We need the rear housing of a stepper motor, 20,000 a year, for 85 °C. Datum: the stator's rear face on the shaft's axis, distances rearward.

- Stator: bore 49.15 H6, air gap 0.075 mm, 86 mm square, corners recessed 14 mm; winding reaches 12 mm.
- Four M4 screws, 38.3 and 24.5 mm off the centre lines, reach 12 mm.
- Bearing 40 × 12 from 2.5 mm, then 2.1 mm of spring and shim; 83 N across.
- Encoder board: underside at 23; M2.5 screws 46 apart; two 2 mm dowels 15 apart, 19.2 off axis. Its socket lies opposite the dowels.
- Encoder base: lies at 20, 16 mm pilot bore.
- Cover: at 35.5, M3 screws on a 52 mm square.
- Cable outlet: on one side, 43.2 from the axis; M3 screws on 16 × 27, centred at 16.5. Cable bushes, 9 × 13 mm in section, pass inside; their 2.8 mm ribs, at 6, take a 50 N pull. A driver must reach a screw at 26.3 from here.

One casting carries both bearing and encoder, so no joint lies between them. It is die-cast in A380, with a winding room in front, an encoder room behind and a 2.5 mm bulkhead between.

The 0.075 mm gap asks for the bearing seat and the 49.16 mm spigot to be turned in one chucking. Four cast posts, faced at 23 mm, carry the encoder board on metal; two of them take the dowels that set it to the bearing.

The post pattern is turned 20°. Otherwise the board's socket would stand between the cable side and the screw that the driver must reach. A 20 × 16 mm window serves that driver and both cables, and notches the bulkhead so that a bush gets through.

The wall at the outlet's screws is at least 4.7 mm thick, for the M3 threads. A groove 3 mm wide and 1.5 deep across the seat takes the cables' pull.

The part in FreeCAD (millimetres):

```python
"""Rear bell."""

import FreeCAD as App
import Part
from FreeCAD import Vector
from math import acos, atan2, copysign, cos, hypot, pi, radians, sin, tan

FRAME = 86
NOTCH, EDGE_R, NOTCH_R = 14, 3, 5
FRONT_L = 19.5
STACK_L = 43
REAR_L = 35.5
STACK_AT = FRONT_L
REAR_AT = STACK_AT + STACK_L
TIE_X = 24.5
TIE_Y = 38.3
STOCK, PAD_STOCK = 0.5, 0.8  # on faces that are machined
WALL = 3.5
SIDE_WALL = 4.5
ROOT_R = 1.2
REAR_DRAFT = 0.8
CORE_DRAFT = 2.5
RIB_DRAFT = 4.5
TIE_BOSS_D = 8
BOSS_BLEND_R = 2.2
CORED_LEAD = 4.5
SPIGOT_H, SPIGOT_LAND, SPIGOT_GRIP = 1.6, 1.9, 0.01  # k6 in the stack's H6 bore: the bells are pressed home
LEAD_IN = 0.3
BULKHEAD_Z, BULKHEAD_T = 17, 2.5  # from the rear bell's stator face
ENCODER_SEAT_Z, ENCODER_SEAT_D, ENCODER_PILOT_D = 20, 62, 16
ENCODER_TURN = 20  # keeps the socket out of the line from the window to the disc hub's set screw
ENCODER_SCREW_PITCH, POST_H, POST_R, SCREW_POST_D, DOWEL_POST_D = 46, 3, 0.5, 6.5, 5.2  # four posts carry the encoder board
DOWEL_X = 19.2
DOWEL_PITCH = 15
DOWEL_D = 2
DOWEL_GRIP = 0.02
DOWEL_DEPTH = 4.9
COVER_SCREW_SQUARE, COVER_BOSS_D = 52, 6.5
PAD_X, PAD_W = -FRAME / 2 - 0.2, 37  # the outlet's seat
WINDOW_Z, WINDOW_L, WINDOW_W, WINDOW_R, WINDOW_DEPTH = 19.5, 20, 16, 3.5, 12  # it notches the bulkhead, so that the power lead's bush gets through
ANCHOR_W, ANCHOR_DEPTH = 3, 1.5  # a groove across the seat takes the pull on the leads
TIE_TAP = (4, 3.3, 13.5, 15.5)  # thread, tap drill, thread depth, drill depth
COVER_TAP = (3, 2.5, 6.5, 8.5)
ENCODER_TAP = (2.5, 2.05, 7.5, 9)
OUTLET_TAP = (3, 2.5, 6)  # through the wall
BEARING_OD = 40
BEARING_W = 12
REAR_BEARING_AT = 65
WAVE_GAP = 1.1
SHIM_T = 1
SHIM_AT = REAR_BEARING_AT + BEARING_W + WAVE_GAP
REAR_SEAT_Z = SHIM_AT + SHIM_T - REAR_AT
ROTOR_D = 49
AIR_GAP = 0.075
STATOR_BORE = ROTOR_D + 2 * AIR_GAP
OUTLET_AT = 63.5
OUTLET_L = 32
OUTLET_SCREW_AT, OUTLET_SCREW_ALONG, OUTLET_SCREW_ACROSS = 15.5, 16, 27
LEAD_PITCH = 9
BUSH_X = 2
BUSH_L = 6
ANCHOR_X = BUSH_X + BUSH_L / 2


def turned(points, angle):
    """Points (x, y, ...) turned about the axis."""
    c, s = cos(radians(angle)), sin(radians(angle))
    return [(x * c - y * s, x * s + y * c, *rest) for x, y, *rest in points]


def four_times(points):
    return [p for k in range(4) for p in turned(points, 90 * k)]


def slope(angle):
    return tan(radians(angle))


TIE_POINTS = four_times([(TIE_Y, -TIE_X)])
COVER_POINTS = four_times([(COVER_SCREW_SQUARE / 2, COVER_SCREW_SQUARE / 2)])
ENCODER_POINTS = [(0, side * ENCODER_SCREW_PITCH / 2) for side in (-1, 1)]
DOWEL_POINTS = [(DOWEL_X, side * DOWEL_PITCH / 2) for side in (-1, 1)]
POSTS = [*[(x, y, SCREW_POST_D) for x, y in ENCODER_POINTS], *[(x, y, DOWEL_POST_D) for x, y in DOWEL_POINTS]]
OUTLET_POINTS = [(OUTLET_SCREW_AT + i * OUTLET_SCREW_ALONG / 2, j * OUTLET_SCREW_ACROSS / 2) for i in (-1, 1) for j in (-1, 1)]


def body_corners(inset=0):
    half, arm, r = FRAME / 2 - inset, FRAME / 2 - NOTCH - inset, max(EDGE_R - inset, 2.5)
    return four_times([(half, arm, r), (arm, arm, NOTCH_R + inset), (arm, half, r)])


def profile(corners):
    """Arcs (x, y, r, a0, a1) that round each corner by its own radius.

    a0 and a1 are the directions of the outward normal at the arc's ends; r is negative in a hollow corner.
    """
    arcs = []
    for before, (x, y, r), after in zip(corners[-1:] + corners[:-1], corners, corners[1:] + corners[:1]):
        a0 = atan2(y - before[1], x - before[0]) - pi / 2
        a1 = atan2(after[1] - y, after[0] - x) - pi / 2
        turn = (a1 - a0 + pi) % (2 * pi) - pi
        r = copysign(r, turn)
        reach, mid = r / cos(turn / 2), a0 + turn / 2
        arcs.append((x - reach * cos(mid), y - reach * sin(mid), r, a0, a0 + turn))
    return arcs


def outline(arcs, z=0, inset=0):
    """A closed wire at height z through the arcs, moved inward by inset."""
    runs = []
    for x, y, r, a0, a1 in arcs:
        mid = (a0 + a1) / 2
        if r:
            reach, angles = r - inset, (a0, mid, a1)
        else:
            reach, angles = -inset / cos((a1 - a0) / 2), (mid,)
        runs.append([Vector(x + reach * cos(a), y + reach * sin(a), z) for a in angles])
    edges = []
    for run, following in zip(runs, runs[1:] + runs[:1]):
        if len(run) == 3:
            edges.append(Part.Arc(*run).toShape())
        if run[-1].distanceToPoint(following[0]) > 1e-6:
            edges.append(Part.LineSegment(run[-1], following[0]).toShape())
    return Part.Wire(edges)


def drafted(arcs, start, end, angle, end_r=0):
    """A prism from height start to height end, which narrows by the draft angle; end_r rounds its far edge."""
    inset = abs(end - start) * slope(angle)
    prism = Part.makeLoft([outline(arcs, start), outline(arcs, end, inset)], True, True)
    if end_r:
        prism = prism.makeFillet(end_r, [e for e in prism.Edges if all(abs(v.Z - end) < 1e-5 for v in e.Vertexes)])
    return prism


def rectangle(x0, x1, y0, y1, radius=0):
    return profile([(x0, y0, radius), (x1, y0, radius), (x1, y1, radius), (x0, y1, radius)])


def revolved(points):
    """A solid of revolution about Z through corners (r, z) or (r, z, radius)."""
    face = Part.Face(outline(profile([(*p, 0)[:3] for p in points])))
    face.rotate(Vector(0, 0, 0), Vector(1, 0, 0), 90)
    return face.revolve(Vector(0, 0, 0), Vector(0, 0, 1), 360)


def tapped_hole(thread, drill, thread_depth, drill_depth):
    """A blind tapped hole that enters at z = 0 and runs to -Z."""
    point = drill / 2 / slope(59)
    return revolved([(0, 0), (thread / 2, 0), (thread / 2, -thread_depth), (drill / 2, -thread_depth), (drill / 2, -drill_depth), (0, -drill_depth - point)])


SPIGOT_D = STATOR_BORE + SPIGOT_GRIP
HUB_CAST_R, SEAT_CAST_R = STATOR_BORE / 2 + STOCK, BEARING_OD / 2 - LEAD_IN


def winding_room_profile(side_wall=WALL):
    """An octagon that leaves a boss round each tie screw, and opens into the four lobes that have none."""
    half, arm = FRAME / 2 - WALL, FRAME / 2 - NOTCH - WALL
    diagonal = TIE_X + TIE_Y - TIE_BOSS_D * cos(radians(45))  # x + y along the slanted side
    corners = four_times([(half, arm, 2.5), (diagonal - arm, arm, 3), (diagonal - half, half, 2.5)])
    return profile([(max(x, side_wall - FRAME / 2), y, r) for x, y, r in corners])


def encoder_room_profile():
    """It follows the body's outline and goes round the cover's four bosses."""
    arcs = []
    for x, y, r, a0, a1 in profile([(max(x, SIDE_WALL - FRAME / 2), y, r) for x, y, r in body_corners(WALL)]):
        if r > 0:
            arcs.append((x, y, r, a0, a1))
            continue
        # A hollow corner: the boss stands before it, with a blend on either side
        boss_x, boss_y = copysign(COVER_SCREW_SQUARE / 2, x), copysign(COVER_SCREW_SQUARE / 2, y)
        mid, gap = (a0 + a1) / 2, hypot(x - boss_x, y - boss_y)
        to_corner, to_boss = BOSS_BLEND_R - r, BOSS_BLEND_R + COVER_BOSS_D / 2
        at_corner = acos((gap**2 + to_corner**2 - to_boss**2) / (2 * gap * to_corner))
        at_boss = pi - acos((gap**2 + to_boss**2 - to_corner**2) / (2 * gap * to_boss))
        first, last = mid + at_corner, mid - at_corner
        arcs += [
            (x, y, r, a0, first),
            (x - to_corner * cos(first), y - to_corner * sin(first), BOSS_BLEND_R, first, mid + at_boss),
            (boss_x, boss_y, -COVER_BOSS_D / 2, mid + at_boss, mid - at_boss),
            (x - to_corner * cos(last), y - to_corner * sin(last), BOSS_BLEND_R, mid - at_boss, last),
            (x, y, r, last, a1),
        ]
    return arcs


def bell_cuts(face, way, seat):
    """What the lathe takes off a bell in one chucking: stator face, spigot, bearing seat. way: +1 if the hub points to +Z."""
    z = lambda height: face + way * height
    r, bore, top = SPIGOT_D / 2, BEARING_OD / 2, SPIGOT_H
    return revolved([(0, z(3)), (FRAME, z(3)), (FRAME, face), (HUB_CAST_R + 2, face), (HUB_CAST_R + 2, z(top - SPIGOT_LAND)), (r, z(top - SPIGOT_LAND)),
                     (r, z(top - LEAD_IN)), (r - LEAD_IN, z(top)), (bore + STOCK, z(top)), (bore, z(top - STOCK)), (bore, seat), (0, seat)])


OUTLET_PLANE = App.Placement(Vector(PAD_X, 0, OUTLET_AT - REAR_AT), App.Rotation(Vector(0, 1, 0), -90))  # on the rear bell


def encoder_post(d):
    """As cast, with stock on its top; it stands on z = 0."""
    r, top = d / 2, POST_H + LEAD_IN
    return revolved([(0, -1), (r + 1, -1), (r + 1, 0), (r, 0, POST_R), (r - top * slope(RIB_DRAFT), top), (0, top)])


def rear_bell_casting():
    """The rear bell as it leaves the die, which parts at the stator face: winding room in front, encoder room behind."""
    top, hub_top, back = REAR_L + STOCK, -SPIGOT_H, BULKHEAD_Z + BULKHEAD_T
    hub_root = HUB_CAST_R + (BULKHEAD_Z - hub_top) * slope(CORE_DRAFT)
    pocket_floor, seat = REAR_SEAT_Z - LEAD_IN, ENCODER_SEAT_Z
    pocket_root = SEAT_CAST_R - (pocket_floor - hub_top) * slope(CORE_DRAFT)
    casting = drafted(profile(body_corners()), -STOCK, top, REAR_DRAFT)
    # Pad for the cable outlet
    pad = rectangle(PAD_X - PAD_STOCK, PAD_X + 3, -PAD_W / 2, PAD_W / 2)
    casting = casting.fuse(drafted(pad, -STOCK, OUTLET_AT - REAR_AT + OUTLET_L, REAR_DRAFT)).removeSplitter()
    casting = casting.cut(drafted(winding_room_profile(SIDE_WALL), -STOCK, BULKHEAD_Z, CORE_DRAFT, ROOT_R))
    casting = casting.cut(drafted(encoder_room_profile(), top, back, CORE_DRAFT, ROOT_R))
    hub = revolved([(0, hub_top), (HUB_CAST_R, hub_top), (hub_root, BULKHEAD_Z, ROOT_R), (hub_root + 2, BULKHEAD_Z), (hub_root + 2, back),
                    (ENCODER_SEAT_D / 2, back), (ENCODER_SEAT_D / 2 - (seat - back), seat), (0, seat)])
    casting = casting.fuse(hub).removeSplitter()
    casting = casting.cut(revolved([(0, hub_top), (SEAT_CAST_R, hub_top), (pocket_root, pocket_floor, 0.8), (ENCODER_PILOT_D / 2 - LEAD_IN, pocket_floor),
                                    (ENCODER_PILOT_D / 2 - 0.7, seat), (0, seat)]))
    # Posts for the encoder board's screws and dowels
    for x, y, d in turned(POSTS, ENCODER_TURN):
        post = encoder_post(d)
        post.translate(Vector(x, y, seat))
        casting = casting.fuse(post)
    casting = casting.removeSplitter()
    core_r = (TIE_TAP[1] - 0.05) / 2
    for x, y in TIE_POINTS:
        casting = casting.cut(Part.makeCone(core_r, core_r - CORED_LEAD * slope(RIB_DRAFT), CORED_LEAD, Vector(x, y, -STOCK)))
    return casting


r, posts = ENCODER_PILOT_D / 2, ENCODER_SEAT_Z + POST_H
bell = rear_bell_casting()
bell = bell.cut(bell_cuts(0, -1, REAR_SEAT_Z))
# Cover face, the tops of the encoder's posts and its pilot bore
bell = bell.cut(revolved([(0, 0), (r, 0), (r, posts), (ENCODER_SEAT_D / 2, posts),
                          (ENCODER_SEAT_D / 2, REAR_L), (FRAME, REAR_L), (FRAME, REAR_L + 2), (0, REAR_L + 2)]))
for x, y in TIE_POINTS:
    hole = tapped_hole(*TIE_TAP)
    hole.rotate(Vector(0, 0, 0), Vector(1, 0, 0), 180)
    hole.translate(Vector(x, y, 0))
    bell = bell.cut(hole)
for x, y in COVER_POINTS:
    hole = tapped_hole(*COVER_TAP)
    hole.translate(Vector(x, y, REAR_L))
    bell = bell.cut(hole)
for x, y in turned(ENCODER_POINTS, ENCODER_TURN):
    hole = tapped_hole(*ENCODER_TAP)
    hole.translate(Vector(x, y, posts))
    bell = bell.cut(hole)
dowel_r, sink_r = (DOWEL_D - DOWEL_GRIP) / 2, DOWEL_D / 2 + LEAD_IN
for x, y in turned(DOWEL_POINTS, ENCODER_TURN):
    hole = revolved([(0, 0), (sink_r, 0), (dowel_r, dowel_r - sink_r), (dowel_r, -DOWEL_DEPTH), (0, -DOWEL_DEPTH)])
    hole.translate(Vector(x, y, posts))
    bell = bell.cut(hole)
# The outlet's seat, with one window into both rooms and a groove for the bushes
window_x = WINDOW_Z - OUTLET_PLANE.Base.z
window = rectangle(window_x - WINDOW_L / 2, window_x + WINDOW_L / 2, -WINDOW_W / 2, WINDOW_W / 2, WINDOW_R)
anchor_y = LEAD_PITCH + ANCHOR_W / 2
anchor = rectangle(ANCHOR_X - ANCHOR_W / 2, ANCHOR_X + ANCHOR_W / 2, -anchor_y, anchor_y, ANCHOR_W / 2)
outlet_cuts = [
    Part.makeBox(2 * FRAME, 2 * FRAME, FRAME, Vector(-FRAME, -FRAME, 0)),
    Part.Face(outline(window)).extrude(Vector(0, 0, -WINDOW_DEPTH)),
    *[Part.makeCylinder(OUTLET_TAP[0] / 2, OUTLET_TAP[2], Vector(x, y, 0), Vector(0, 0, -1)) for x, y in OUTLET_POINTS],
    Part.Face(outline(anchor)).extrude(Vector(0, 0, -ANCHOR_DEPTH)),
]
for tool in outlet_cuts:
    bell = bell.cut(tool.transformed(OUTLET_PLANE.toMatrix()))

result = bell.removeSplitter()
Part.show(result)
```
